A glass encoder disc, 68 mm outside, 48 mm inside and 1.5 mm thick, must turn with a hollow steel shaft, be centred to microns before it is fixed, and survive a rise of 40 K. From the shaft's lower end downwards: the shaft has a 30 mm socket 2.5 mm deep and four M3 threads on 38.5 mm, the disc's upper face belongs at 1.5 mm, and a fixed cover with a 31 mm opening lies from 9 to 11 mm, where dust should find little way in. An optical head looks at the disc from below, outside radius 27.5, and dislikes stray light; at least 22 mm must stay clear through the middle, and 300 are needed a year.

Aluminium grows more than glass: 24 mm × 14 × 10⁻⁶ × 40 = 0.013 mm at the disc's bore. A tight seat could crack the disc. The seat is therefore 47.4 mm, which leaves 0.3 mm all round for elastic adhesive and for centring.

The glass lies dry on a narrow land out to 52 mm, so the glue does not set its height. Beyond the land the flange steps back 0.3 mm, out to 61 mm, for more adhesive.

A 29.95 mm pilot, 2 mm high, centres the hub in the shaft. Four M3 screws pass through 4.3 mm of metal.

Below, a 30 mm tube reaches down 10.7 mm into the cover's opening and leaves only 0.5 mm for dust. The bore is 26 mm.

All of it is round, so it is turned and parted from bar, drilled, and anodised black against stray light.

The model, in CadQuery:

```python
"""Encoder hub. z = 0 is the face that lies on the shaft's end."""

import math
import cadquery as cq

APERTURE = 26
LEAD_IN = 0.5  # chamfer on seats, spigots and bores
PILOT_PLAY = 0.05  # comes off the pilot's diameter
CLEARANCE = {2: 2.2, 2.5: 3, 3: 3.4, 4: 4.5}
DISC_ID = 48
DISC_GLUE = 0.3  # elastic adhesive, Shore A 40, in the bore and on the face: it takes up the hub's growth
HUB_LAND_D = 52  # the glass lies dry on this land
HUB_FLANGE_D = 61
HUB_FLANGE_T = 1.5  # at the land
HUB_T = 4.3
HUB_TUBE_D = 30  # pilot above, aperture tube below
HUB_PILOT_H = 2
HUB_TUBE_H = 6.4
HUB_PCD = 38.5
HUB_SCREWS = 4


def polar(radius, angle):
    return radius * math.cos(math.radians(angle)), radius * math.sin(math.radians(angle))


def circle_of(diameter, count, first=0):
    return [polar(diameter / 2, first + k * 360 / count) for k in range(count)]


HUB_HOLES = circle_of(HUB_PCD, HUB_SCREWS)

pilot, seat, end, glued = HUB_TUBE_D - PILOT_PLAY, DISC_ID - 2 * DISC_GLUE, -HUB_T - HUB_TUBE_H, DISC_GLUE - HUB_FLANGE_T
hub = (
    cq.Workplane("XZ")
    .polyline([
        (APERTURE / 2, end + LEAD_IN),
        (APERTURE / 2 + LEAD_IN, end),
        (HUB_TUBE_D / 2 - LEAD_IN, end),
        (HUB_TUBE_D / 2, end + LEAD_IN),
        (HUB_TUBE_D / 2, -HUB_T),
        (seat / 2 - LEAD_IN, -HUB_T),
        (seat / 2, -HUB_T + LEAD_IN),
        (seat / 2, -HUB_FLANGE_T),
        (HUB_LAND_D / 2, -HUB_FLANGE_T),
        (HUB_LAND_D / 2, glued),
        (HUB_FLANGE_D / 2, glued),
        (HUB_FLANGE_D / 2, 0),
        (pilot / 2, 0),
        (pilot / 2, HUB_PILOT_H - LEAD_IN),
        (pilot / 2 - LEAD_IN, HUB_PILOT_H),
        (APERTURE / 2, HUB_PILOT_H),
    ])
    .close()
    .revolve(360, (0, 0, 0), (0, 1, 0))
    .copyWorkplane(cq.Workplane("XY"))
    .pushPoints(HUB_HOLES)
    .hole(CLEARANCE[3])
)

result = hub
```
